A hand-held pipette needs a rear door over its lithium cell, opened by thumb without tools. Distances run down from the pipette's top end; depths are from the rear face of a fixed tray, rearward positive.

- The tray is 35.8 mm wide and 1.5 mm thick, and runs from 15 down to beyond the door. Its side edges are free.
- Two fixed posts, 4.6 mm across, stand in front of the tray, 14.9 mm either side of centre at 46.6.
- The cell, 20 mm wide, lies from 17.5 to 54.5 and reaches depth 6.25. It may swell, so keep about 1 mm clear.
- A fixed wall round the cell, 23.6 mm wide outside, runs from 15.7 to 56.3 and reaches depth 6.
- The door meets the front housing at depth -3 and the handle's edge at 58.5.
- A charging jack's nose, 5.5 mm across, leaves the top end at depth -2.8.
- It must stay shut in use and survive ethanol wiping.
- 10,000 a year.

A sliding door needs no hinge and no loose screws. It is an injection-moulded PC-ABS shell with 1.7 mm walls and continues the housing's back for 58.3 mm.

Two lips, 1.2 mm thick, run in front of the tray and overlap its edges by 1.9 mm, so the door cannot lift off backward. They are open toward the lower end, and one slide in the mould forms the room behind them.

A rounded bump on each side sits just below a fixed post. To open, both bumps must spring past the posts by 0.5 mm. Being round, they release under a firm push of the thumb.

Four low ribs, 10 mm wide, lie across the sliding direction to give the thumb its grip. The arched back keeps about 1 mm off the cell. The top edge holds half of a 5.8 mm hole that steadies the jack's nose.

CAD program (CadQuery, mm):

```python
"""Battery door. y runs up the pipette, whose top end is at y = 291; z points forward, and the tray's rear face is at z = -4."""

import math
import cadquery as cq

WALL = 1.7
DRAFT = 1.5
SEAM = -1
NECK, DOOR, TOP = 212, 232.5, 291
FACE, CEILING, TOP_R, TOP_CORNER = 11.5, 9.5, 95, 4
NECK_ROW = (13.9, 12, FACE, 320, -15.9, 0.55)
HEAD_ROW = (20, DRAFT, FACE, 320, -18.2, 0.72)
SHOULDER = [(NECK, 0), (213.5, 0), (215, 0.03), (216.4, 0.15), (217.2, 0.36), (217.6, 0.6), (218.4, 0.82), (219.9, 0.96), (221.6, 1), (223.2, 1)]  # y, share of the way from neck to head
BACK = [(228, -18.3, 0.72), (DOOR, -18.4, 0.72), (238, -17.6, 0.73), (244, -16, 0.74), (251, -14.5, 0.74), (260, -13.8, 0.74), (270, -13.5, 0.74), (281, -13.3, 0.73), (287, -13.2, 0.725), (293, -13.1, 0.72)]  # y, rear, fullness
BOARD_TOP = 3.6
BOARD_T = 1.2
BOARD_BACK = BOARD_TOP - BOARD_T
JACK_AXIS = 3.6
JACK_NOSE_D = 5.5
JACK_HOLE = JACK_NOSE_D + 0.3  # the housing holds its nose against a side pull on the plug
BOSS_D = 4.6
UPPER_SCREWS = [(s * 14.9, 244.4) for s in (-1, 1)]
LIP_FROM, LIP_X, LIP_T, DETENT = 250, 16, 1.2, 0.5


def section(y, side, lean, front, crown, rear, full, wall=0.0):
    """The housing's outline at one height: a full back, leaning sides and a crowned front."""
    side, front, crown, rear = side - wall, front - wall, crown - wall, rear + wall
    foot, centre = cq.Vector(side, SEAM), cq.Vector(0, front - crown)
    up = cq.Vector(-math.sin(math.radians(lean)), math.cos(math.radians(lean)))
    start = foot - centre
    run = math.sqrt(start.dot(up) ** 2 - start.dot(start) + crown**2) - start.dot(up)
    edge = foot + up * run
    pull = foot - up * (full * (SEAM - rear))
    outline = (
        cq.Workplane("XZ", origin=(0, y, 0))
        .moveTo(-side, SEAM)
        .bezier([(-pull.x, pull.y), (-side * full, rear), (0, rear)], includeCurrent=True)
        .bezier([(side * full, rear), (pull.x, pull.y), (side, SEAM)], includeCurrent=True)
        .lineTo(edge.x, edge.y)
        .threePointArc((0, front), (-edge.x, edge.y))
        .close()
    )
    # the two halves of the back become one smooth edge
    return cq.Face.makeFromWires(outline.val()).clean().outerWire()


def housing(wall=0.0):
    """Shoulders and head as one solid; with a wall, the room inside it."""
    shoulder = [(y + wall * min((y - NECK) / 4, 1), *(a + (b - a) * share for a, b in zip(NECK_ROW, HEAD_ROW))) for y, share in SHOULDER]
    head = [(y, *HEAD_ROW[:4], rear, full) for y, rear, full in BACK]
    sections = [section(*row[:3], FACE + wall / 2, *row[4:], wall) for row in shoulder + head]
    return (
        cq.Workplane(obj=cq.Solid.makeLoft(sections, wall > 0))
        .intersect(cq.Workplane("XY", origin=(0, TOP - TOP_R, SEAM)).sphere(TOP_R - wall))
        .faces(">Y")
        .edges()
        .filter(lambda e: e.Center().z < CEILING)
        .fillet(TOP_CORNER - wall)
    )


def jack_hole():
    return cq.Workplane("XZ", origin=(0, TOP + 1, BOARD_BACK - JACK_AXIS)).circle(JACK_HOLE / 2).extrude(6)


def make_battery_door():
    edge = SEAM - 0.1

    # lips slide in front of the tray, and two bumps click past the fixed posts
    x, y = UPPER_SCREWS[1]
    catches = (
        cq.Workplane("XY", origin=(0, 0, edge))
        .polyline([(LIP_X, TOP), (LIP_X, LIP_FROM + 1), (LIP_X + 1, LIP_FROM), (22, LIP_FROM), (22, TOP)])
        .close()
        .moveTo(x + BOSS_D / 2 - DETENT + 2, y - 1.7)
        .circle(2)
        .extrude(-LIP_T)
        .mirror("YZ", union=True)
        .intersect(housing(WALL / 2))
    )

    # thumb ribs
    ribs = (
        cq.Workplane(cq.Plane(origin=(0, 268, BACK[6][1] + 0.4), xDir=(1, 0, 0), normal=(0, 0, -1)))
        .rarray(1, 2.5, 1, 4)
        .slot2D(10, 1.2)
        .extrude(1, taper=5)
    )

    room = cq.Workplane("XY", origin=(-30, DOOR + 0.2, -30)).box(60, TOP + 1 - (DOOR + 0.2), edge + 30, centered=False)
    return housing().intersect(room).cut(housing(WALL)).union(catches).cut(jack_hole()).union(ribs)


result = make_battery_door()
```
